- Lid over the equipment bay in a drone's nose, opened by hand on the ground. 60 a year.
- Datum: x from the centreline, y aft from the nose tip, z up.
- Opening: front edge at y 208, 178 mm wide, corners R8; rear edge at y 524, 208 mm wide, corners R22.
- The lid continues the deck, which is flat at z 102 in the middle and falls 11 to 15 mm toward the opening's sides.
- A ledge runs round the opening 3.34 mm below the deck's surface. It carries a soft sponge strip 3 wide and 2 thick.
- Two hinges at x ±42, each with M3 screws at y 217 and 231. One latch on the centreline, with M3 screws at y 484 and 498.
- Air suction up to 0.4 kPa at 90 km/h; full sun and light rain.

The lid has to follow a curved deck, press a seal and survive handling. Polycarbonate sheet, formed over a tool and trimmed on the router, gives the curve in one step, and 60 a year suits a simple tool.

The wall is 1.8 mm. That puts the underside 1.54 mm above the ledge, so the 2 mm sponge is squeezed by 0.46 mm all round: enough to seal without a hard push on the latch. Suction over 0.06 m² is only about 24 N, and the drop at both sides stiffens the sheet lengthwise.

Across, the bare sheet is too soft. Hinges and latch hold only its middle, and at the rear 103 mm stand free to each side. At 2350 MPa such a strip rises by 0.0004 × 103⁴ / (8 × 2350 × 1.8³ / 12) = 4.9 mm under the suction. The hinges take part of that off, but even a third of it is over three times the sponge's squeeze, so its sides would leave the seal in flight. Lengthwise it is too soft as well, even with the drop: its section has about 2400 mm⁴, and between hinges and latch bolt, 316 mm apart, its middle rises by 5 × 0.077 × 316⁴ / (384 × 2350 × 2400) = 1.8 mm and takes the sides along.

So plywood ribs 20 mm high are bonded on under it, and glued and halved into each other where they cross. The lengthwise ones are slotted from below and the others from above, so that suction presses the slots shut. Three run across, 3 mm thick, at y 250, 380 and 508. Two run lengthwise, 6 mm thick, at x ±32, from y 216 back to the last one across. Those across end 15 mm short of the opening's sides, clear of the ledge, which is 9 mm wide there. The ribs' undersides lie at z 77.2, and whatever rides in the bay has to stay below them. At 8000 MPa the lengthwise pair lets the middle rise by 5 × 0.077 × 316⁴ / (384 × 8000 × 2 × 6 × 20³ / 12) = 0.16 mm, its slots add 0.03 mm, and those across let the sides rise by another 0.0004 × 130 × 103⁴ / (8 × 8000 × 3 × 20³ / 12) = 0.05 mm.

Polycarbonate grows more than plywood, by 0.0018 of its length when full sun warms the lid by 30 K. On a thin bond the ribs would turn that into a bow of some 0.9 mm. So they are bonded on with a bead of soft elastic polyurethane 3 mm thick, with a shear modulus of 0.5 MPa. Over half the length of the lengthwise pair it pulls with 0.5 × 12 × 0.0018 × 147² / (2 × 3) = 39 N, which at a lever of 14 mm bows the pair by 5 × 39 × 14 × 147² / (12 × 8000 × 2 × 6 × 20³ / 12) = 0.08 mm. Sun and suction together lift the sides by 0.16 + 0.03 + 0.05 + 0.08 = 0.32 mm. That leaves the sponge 0.14 mm of its squeeze, so the seal stays shut.

The outline is 0.8 mm smaller than the opening on every side, so the lid drops in freely. It has six holes of 3.8 mm, two for each hinge and two for the latch. They leave an M3 screw 0.4 mm to each side for lining up the fittings.

The model, in CadQuery:

```python
"""Front hatch."""

import math
import cadquery as cq

SIDES = (1, -1)  # left and right
HATCH_WALL = 1.8
OVER = 0.02  # a section runs this far past the parting
DECK, CHIN, BELLY, TAIL_Y = 102, 104, 114, 1186  # depths behind the canards
HULL = [(0, 4, 4, 4, 1, 1), (3, 19, 19, 10, 2, 2), (12, 39, 38, 19, 5, 4), (30, 60, 58, 31, 11, 6), (60, 81, 78, 45, 23, 9), (105, 99, 94, 60, 38, 12),
        (180, 115, DECK, 77, 52, 16), (280, 126, DECK, 92, 59, 22), (400, 134, DECK, CHIN, 66, 36), (520, 138, DECK, CHIN, 71, 56), (640, 140, DECK, BELLY, 71, 64),
        (780, 140, 101, BELLY, 66, 66), (850, 138, 96, 113, 59, 66), (882, 137, 92, 111, 56, 65), (914, 135, 88, 106, 52, 63), (946, 132, 84, 98, 47, 57),
        (978, 129, 80, 88, 41, 48), (1060, 117, 57, 60, 27, 28), (1120, 102, 36, 37, 20, 20), (1158, 86, 21, 21, 16, 16), (1174, 74, 14, 14, 14, 14), (1182, 62, 10, 10, 13, 13), (TAIL_Y, 52, 7, 7, 12, 12)]
FULLNESS = 0.58  # of the shoulders
HATCH = (208, 524, 89, 104)
HATCH_CORNERS, HATCH_GAP = (8, 22), 0.8
HINGE_X = 42
HINGE_HOLES = 16
STRIP_PITCH = 14
SLIDE_HOLES = -33
SKIN_HOLE = 3.8
CROSS_RIBS, CROSS_RIB_T = [(250, 76), (380, 82), (508, 88)], 3  # y and half length of each
LONG_RIB_X, LONG_RIB_Y, LONG_RIB_T = 32, (216, 509.5), 6
RIB_H, RIB_BEAD = 20, 3  # plywood, and the soft polyurethane between it and the sheet, which lets the sheet grow in the sun


def blend(rows, at):
    """The row at that station, on curves that pass through the given rows and never overshoot them."""
    steps = [b[0] - a[0] for a, b in zip(rows, rows[1:])]
    rates = [[(v - u) / h for u, v in zip(a, b)] for a, b, h in zip(rows, rows[1:], steps)]
    inner = [[3 * (g + h) / ((2 * h + g) / p + (h + 2 * g) / q) if p * q > 0 else 0 for p, q in zip(a, b)] for a, b, g, h in zip(rates, rates[1:], steps, steps[1:])]
    slopes = [rates[0], *inner, rates[-1]]
    k = max(0, min(len(steps) - 1, sum(r[0] <= at for r in rows) - 1))
    t, h = (at - rows[k][0]) / steps[k], steps[k]
    return [(1 + 2 * t) * (1 - t) ** 2 * a + t * (1 - t) ** 2 * h * p + t * t * (3 - 2 * t) * b + t * t * (t - 1) * h * q
            for a, b, p, q in zip(rows[k], rows[k + 1], slopes[k], slopes[k + 1])]


def stations(rows, step):
    """The rows' own stations, and even ones between them, no more than step apart."""
    marks = [r[0] for r in rows]
    return [a + (b - a) * k / n for a, b in zip(marks, marks[1:]) for n in [math.ceil((b - a) / step)] for k in range(n)] + marks[-1:]


def hull_section(row):
    """Control points of the three cubics of the upper half of a fuselage section: shoulder, flat, shoulder."""
    y, wide, high, _, flat, _ = row
    half = [(wide, -OVER), (wide, high * FULLNESS), (flat + (wide - flat) * FULLNESS, high), (flat, high), (flat / 3, high)]
    return [cq.Vector(x, y, z) for x, z in half + [(-x, z) for x, z in half[::-1]]]


def control_points(at, depth=0):
    """A section of the hull, or of the surface that lies depth under it."""
    points, before, after = (hull_section(blend(HULL, min(max(at + step, HULL[0][0]), HULL[-1][0]))) for step in (0, -0.2, 0.2))
    if not depth:
        return points
    spans = [b - a for a, b in zip(before, after)]
    legs = [b - a for a, b in zip(points, points[1:])]
    shifts = []
    for k, span in enumerate(spans):
        a, b = (leg.cross(span).normalized() for leg in (legs[max(k - 1, 0)], legs[min(k, len(legs) - 1)]))
        shifts.append((a + b) * (depth / (1 + a.dot(b))))
    lead = sum(shift.y for shift in shifts) / len(shifts)
    return [p + shift + span * ((lead - shift.y) / span.y) for p, shift, span in zip(points, shifts, spans)]


def section_wire(points):
    return cq.Wire.assembleEdges([*(cq.Edge.makeBezier(points[k:k + 4]) for k in (0, 3, 6)), cq.Edge.makeLine(points[9], points[0])])


def lofted(depth=0):
    """The upper half of the hull, or the room depth under its surface."""
    return cq.Workplane(obj=cq.Solid.makeLoft([section_wire(control_points(at, depth)) for at in stations(HULL, 30)], False))


def hatch_holes():
    """Where the screws of both hinges and of the slide pass the skin, seen from above."""
    y0, y1, _, _ = HATCH
    seats = [(side * HINGE_X, y0 + HINGE_HOLES) for side in SIDES] + [(0, y1 + SLIDE_HOLES)]
    return [(x, y + step) for x, y in seats for step in (-STRIP_PITCH / 2, STRIP_PITCH / 2)]


def hatch_block(gap):
    """A block with the hatch's outline, smaller by gap all round."""
    y0, y1, w0, w1 = HATCH
    return (
        cq.Workplane("XY", origin=(0, 0, 20))
        .polyline([(-w0 + gap, y0 + gap), (w0 - gap, y0 + gap), (w1 - gap, y1 - gap), (-w1 + gap, y1 - gap)])
        .close()
        .extrude(100)
        .edges("|Z and >Y").fillet(HATCH_CORNERS[1] - gap)
        .edges("|Z and <Y").fillet(HATCH_CORNERS[0])
    )


def lid_ribs(room):
    """The plywood ribs under the lid, drawn as one piece with the bead that bonds them on."""
    front, rear = LONG_RIB_Y
    base = cq.Workplane("XY", origin=(0, 0, DECK - HATCH_WALL - RIB_BEAD - RIB_H))
    ribs = base.pushPoints([(side * LONG_RIB_X, (front + rear) / 2) for side in SIDES]).rect(LONG_RIB_T, rear - front).extrude(50)
    for y, half in CROSS_RIBS:
        ribs = ribs.union(base.center(0, y).rect(2 * half, CROSS_RIB_T).extrude(50))
    return ribs.intersect(room.translate((0, 0, HATCH_WALL / 2)))  # drawn up into the sheet, so that they join


room = lofted(HATCH_WALL)
holes = cq.Workplane("XY").pushPoints(hatch_holes()).circle(SKIN_HOLE / 2).extrude(150)

result = (
    hatch_block(HATCH_GAP)
    .intersect(lofted())
    .cut(room)
    .union(lid_ribs(room))
    .cut(holes)
)
```
